One side of a robot's upper arm is a plate that joins its central beam to the elbow, carrying an elbow bearing of 45 x 58 x 7 mm and the sliding elbow motor; 100 a year are needed. Taking the shoulder axis as x = 0 and the beam's side as z = 0, the elbow axis is at x = 225, the beam ends at x = 162 and offers M4 inserts at (89, ±29) and (136, ±29) and 6 mm dowels, 8 mm proud, at (70, 28) and (154, -28), while the round shoulder head reaches x = 60. The gearbox, 42.3 mm square, passes through at x = 106.7 and moves 9 mm towards the elbow and 2 mm back; its slide is clamped on the outside by M4 screws at x = 99.7 and 125.7, y = ±27, a wedge 14 mm wide goes in beside it, and a cover is screwed on at x = 76 and 150.

The bearing sets the thickness: a 7 mm seat and a 3 mm lip behind it, which touches only the outer ring, make 10 mm. The seat is 0.04 mm tight and opens outward. PETG, printed on the inner face, brings it out upright and round.

The plate starts at x = 62, 2 mm clear of the shoulder head. It is 72 mm deep along the beam and swells to a 47 mm radius round the elbow, leaving 18 mm of plastic outside the bearing.

Hole spacings vary between prints, so one dowel enters a round hole and the other a slot that points at it. The screws have 4.8 mm holes and only clamp.

The motor's opening is 53.9 x 42.9 mm: the gearbox, its 11 mm of travel and 0.3 mm of play a side. A notch 16 mm wide at its elbow end passes the wedge. The clamp screws get heat-set inserts in the strips above and below. Four small lugs take the cover's screws, and a half ring 2 mm high locates its round end.

The model, in build123d:

```python
"""Arm drive plate. Here z runs from the arm's middle, so the beam's side is at z = 33."""

import math
from collections import namedtuple
from functools import cache
from build123d import *

UPPER_ARM = 225
Bearing = namedtuple("Bearing", "bore outside width land")  # land: the inner ring's outside
ARM_BEARING = Bearing(45, 58, 7, 49.5)  # 6809
Motor = namedtuple("Motor", "side length gear barrel pilot shaft key reach thread circle first")
ELBOW_MOTOR = Motor(42.3, 48, 40, 0, 25, 10, 3, 20, 3, 34, 0)  # NEMA 17
Tooth = namedtuple("Tooth", "name pitch cord groove depth back")  # cord: from the pulley's tips out to the pitch line
GT5 = Tooth("5GT", 5, 0.57, 3.2, 2, 1.9)  # works at up to 28 N a mm of width
Stage = namedtuple("Stage", "tooth width small large centres length")
ELBOW_STAGE = Stage(GT5, 15, 15, 48, 118.3, 400)
Slide = namedtuple("Slide", "thick edge clamps span slack take_up")
ELBOW_SLIDE = Slide(3, ((-22, 32), (25, 32), (34, 20)), (-7, 19), 27, 9, 2)
SLIDE_PLAY = 0.3
WEDGE_LENGTH, WEDGE_WIDTH, WEDGE_THIN, WEDGE_SLOPE, WEDGE_GAP = 24, 14, 12, 1 / 5, 12  # gap: to the slide, with a new belt
CLEARANCE = {3: 3.4, 4: 4.5, 5: 5.5, 6: 6.6}
COARSE = {3: 3.6, 4: 4.8, 5: 5.8}  # ISO 273, for screws that stand far from what locates their piece
CAP_HEAD = {3: 5.5, 4: 7, 5: 8.5, 6: 10}  # ISO 4762
Washer = namedtuple("Washer", "bore outside thick")
WASHERS = {3: Washer(3.2, 7, 0.5), 4: Washer(4.3, 9, 0.8), 5: Washer(5.3, 10, 1), 6: Washer(6.4, 12, 1.6)}  # ISO 7089
INSERT_LENGTH = {3: 4, 4: 6, 5: 8}
DOWEL_LENGTH = {4: 10, 6: 16}  # ISO 2338
SLOT_FLOAT = 1
PRESS = 0.04
LEAD_IN = 0.5
SIDE_PLATE = 10
PLATE_POCKET = 7
SHOULDER_HALF = 72
COVER_WALL = 2.5
LUG_WIDTH, LUG_THICK, LUG_HEIGHT, RIM_HEIGHT = 10, 6, 10, 2  # on the side plates, for the covers
ARM_DEPTH, ARM_START, ELBOW_R, ARM_BLEND = 36, 62, 47, 100  # depths are from the centre line
BEAM_HALF = 33
BEAM_END = 162
ARM_CORNER = 6
ELBOW_MOTOR_X = UPPER_ARM - ELBOW_STAGE.centres
ARM_SEAM = BEAM_HALF + SIDE_PLATE
ELBOW_SLIDE_AT = Pos(ELBOW_MOTOR_X, 0, ARM_SEAM)
ELBOW_WEDGE_AT = ELBOW_SLIDE_AT * Pos((ELBOW_MOTOR.side + WEDGE_THIN) / 2, 0, -WEDGE_GAP)
Screws = namedtuple("Screws", "standard d length grip places")
Dowels = namedtuple("Dowels", "d held places tight", defaults=[PRESS])


def on(z, spots, side=Pos()):
    return [Pos(x, y, z) * side for x, y in spots]


def facing(point, way):
    return Location(Plane(origin=point, z_dir=way))


def pointing(place, point):
    """The place, turned about its z until its x points at the point."""
    return Location(Plane(origin=place.position, x_dir=point - place.position, z_dir=place.z_axis.direction))


def grid(xs, ys):
    return [(x, y) for x in xs for y in ys]


def both(size):
    return (-size, size)


def head_d(standard, d):
    return {"ISO4762": CAP_HEAD.get(d), "ISO7380": 1.9 * d, "ISO10642": 2.24 * d, "ISO4026": d}[standard]


def clamp_screws(slide, at, d, length, floor=0):
    """On washers in the slots of a slide, and through a floor under it."""
    seat = slide.thick + WASHERS[d].thick
    return Screws("ISO4762", d, length, seat + floor, [at * p for p in on(seat, grid(slide.clamps, both(slide.span)))])


ARM_PLATE_SPOTS, ARM_DOWEL_SPOTS = grid((89, 136), both(29)), [(70, 28), (154, -28)]
ARM_PLATE_DOWELS = Dowels(6, 8, on(BEAM_HALF, ARM_DOWEL_SPOTS))
ARM_PLATE_SCREWS = Screws("ISO4762", 4, 12, 6, on(BEAM_HALF + 6, ARM_PLATE_SPOTS))
ARM_COVER_SCREWS = Screws("ISO10642", 3, 8, COVER_WALL + 0.05, [facing((x, s * ARM_DEPTH, ARM_SEAM + LUG_HEIGHT / 2), (0, s, 0)) for x, s in grid((76, 150), both(1))])
ELBOW_CLAMP_SCREWS = clamp_screws(ELBOW_SLIDE, ELBOW_SLIDE_AT, 4, 10)
CUT = Mode.SUBTRACT
UPRIGHT = (Align.CENTER, Align.CENTER, Align.MIN)


def bore(places, d, z0, z1, mode=CUT):
    """A round hole (or boss) along the z of each place."""
    with Locations(*[p * Pos(0, 0, z0) for p in places]):
        Cylinder(d / 2, z1 - z0, align=UPRIGHT, mode=mode)


def slot(places, width, travel, z0, z1):
    """A slot along the x of each place."""
    with BuildSketch(*[Plane(p * Pos(0, 0, z0)) for p in places]) as slots:
        SlotCenterToCenter(travel, width)
    extrude(slots.sketch, z1 - z0, mode=CUT)


def layer(sketch, z0, z1, mode=Mode.ADD, place=Pos()):
    extrude(place * Pos(0, 0, z0) * sketch, z1 - z0, dir=place.z_axis.direction, mode=mode)


def turned(profile, place=Pos(), mode=Mode.ADD):
    """A body of revolution from (radius, z) corners, about the z of a place."""
    with BuildSketch(Plane(place * Rot(90, 0, 0))) as section:
        Polygon(*profile, align=None)
    revolve(section.sketch, Axis(place), mode=mode)


def corners(sketch, where):
    return [v for v in sketch.vertices() if where(v.X, v.Y)]


def lead_in(d, z, way=1, place=Pos()):
    """The chamfer at the mouth of a bore that opens at z, upward or (way = -1) downward."""
    turned([(0, z - way * LEAD_IN), (d / 2, z - way * LEAD_IN), (d / 2 + LEAD_IN, z), (0, z)], place, CUT)


def bearing_seat(bearing, floor, mouth, lip, spot=(0, 0)):
    """A press seat, and behind it a lip that touches the outer ring only."""
    way, r, inner = math.copysign(1, mouth - floor), (bearing.outside - PRESS) / 2, (bearing.outside + bearing.land) / 4
    turned([(0, lip), (inner, lip), (inner, floor), (r, floor), (r, mouth - way * LEAD_IN), (r + LEAD_IN, mouth), (0, mouth)], Pos(*spot, 0), CUT)


def screw_holes(screws, room=0, frame=Pos(), series=CLEARANCE):
    """Clearance holes, with room for the heads above them."""
    places, head = [frame * p for p in screws.places], head_d(screws.standard, screws.d)
    bore(places, series[screws.d], -screws.grip - 0.5, 0.5)
    if screws.standard == "ISO10642":
        for place in places:
            turned([(0, -head / 2), (head / 2, 0), (head / 2, 1), (0, 1)], place, CUT)
    elif room:
        bore(places, head + 0.8, 0, room)


def insert_holes(screws, frame=Pos()):
    """Holes for heat-set inserts, 1 deeper than insert and screw."""
    depth = max(screws.grip + INSERT_LENGTH[screws.d], screws.length) + 1
    bore([frame * p for p in screws.places], screws.d + 1, -depth, 0.5 - screws.grip)


def dowel_holes(dowels, frame=Pos()):
    """The other piece's holes: a push fit without play, which goes on although the spacings of two prints differ.
    Two dowels take a round hole and a slot that points at it; three take radial slots, which centre a hub and share its torque."""
    places, depth = [frame * p for p in dowels.places], DOWEL_LENGTH[dowels.d] - dowels.held + 0.5
    middle = sum((p.position for p in places), Vector()) / len(places)
    if len(places) == 2:
        fixed = places.pop(0)
        bore([fixed], dowels.d, 0, depth)
        lead_in(dowels.d, 0, -1, fixed)
    for place in places:
        mouth = pointing(place, middle)
        slot([mouth], dowels.d, SLOT_FLOAT, 0, depth)
        with BuildSketch(Plane(mouth)) as rim:
            SlotCenterToCenter(SLOT_FLOAT, dowels.d + 2 * LEAD_IN)
        extrude(rim.sketch, LEAD_IN, taper=45, mode=CUT)


def rounded_box(length, depth, radius, at=(0, 0)):
    with BuildSketch() as outline:
        with Locations(at):
            RectangleRounded(length, depth, radius)
    return outline.sketch


def arm_outline(inset=0, start=ARM_START):
    """A straight bar that swells into the elbow."""
    with BuildSketch() as outline:
        with Locations((start + inset, 0)):
            Rectangle(UPPER_ARM - start - inset, 2 * (ARM_DEPTH - inset), align=(Align.MIN, Align.CENTER))
        with Locations((UPPER_ARM, 0)):
            Circle(ELBOW_R - inset)
        fillet(corners(outline, lambda x, y: BEAM_END < x < UPPER_ARM), ARM_BLEND + inset)
        fillet(corners(outline, lambda x, y: x < ARM_START + ARM_CORNER), ARM_CORNER - inset)
    return outline.sketch


def wedge_window(place):
    """Lets a wedge through a side plate."""
    layer(rounded_box(WEDGE_THIN + 2 * WEDGE_LENGTH * WEDGE_SLOPE + 1, WEDGE_WIDTH + 2, 1.5), -2 * SHOULDER_HALF, 2 * SHOULDER_HALF, CUT, place)


def cover_rim(r, spot, turn):
    """A low half ring that locates a cover."""
    with BuildSketch() as rim:
        Circle(r - COVER_WALL - 0.2)
        Circle(r - COVER_WALL - 2.2, mode=CUT)
        Rectangle(2 * r, r, align=(Align.CENTER, Align.MAX), mode=CUT)
    return Pos(*spot) * Rot(0, 0, turn) * rim.sketch


def lug(screws, seam):
    """Behind each of a cover's screws, a lug for its insert."""
    for place in screws.places:
        way = place.z_axis.direction
        middle = place.position - way * (screws.grip + LUG_THICK / 2)
        with Locations((middle.X, middle.Y, seam)):
            Box(*((LUG_THICK, LUG_WIDTH) if abs(way.X) > 0.5 else (LUG_WIDTH, LUG_THICK)), LUG_HEIGHT, align=UPRIGHT)


@cache
def arm_plate():
    """One is dowelled to each side of the beam, with a bearing of the elbow."""
    side, slack, take_up = ELBOW_MOTOR.side + 2 * SLIDE_PLAY, ELBOW_SLIDE.slack, ELBOW_SLIDE.take_up
    with BuildPart() as plate:
        layer(arm_outline(), BEAM_HALF, ARM_SEAM)
        layer(cover_rim(ELBOW_R, (UPPER_ARM, 0), -90), ARM_SEAM, ARM_SEAM + RIM_HEIGHT)
        lug(ARM_COVER_SCREWS, ARM_SEAM)
        bearing_seat(ARM_BEARING, ARM_SEAM - ARM_BEARING.width, ARM_SEAM, BEAM_HALF, (UPPER_ARM, 0))
        layer(rounded_box(28, 44, 4, (166, 0)), ARM_SEAM - PLATE_POCKET, ARM_SEAM, CUT)
        layer(rounded_box(side + slack + take_up, side, 2, (ELBOW_MOTOR_X + (slack - take_up) / 2, 0)), BEAM_HALF, ARM_SEAM, CUT)  # the elbow's drive slides in it
        wedge_window(ELBOW_WEDGE_AT)
        screw_holes(ARM_PLATE_SCREWS, room=4, series=COARSE)
        dowel_holes(ARM_PLATE_DOWELS)
        insert_holes(ARM_COVER_SCREWS)
    return plate.part


with BuildPart() as plate:
    add(arm_plate())
    insert_holes(ELBOW_CLAMP_SCREWS)

result = plate.part
```
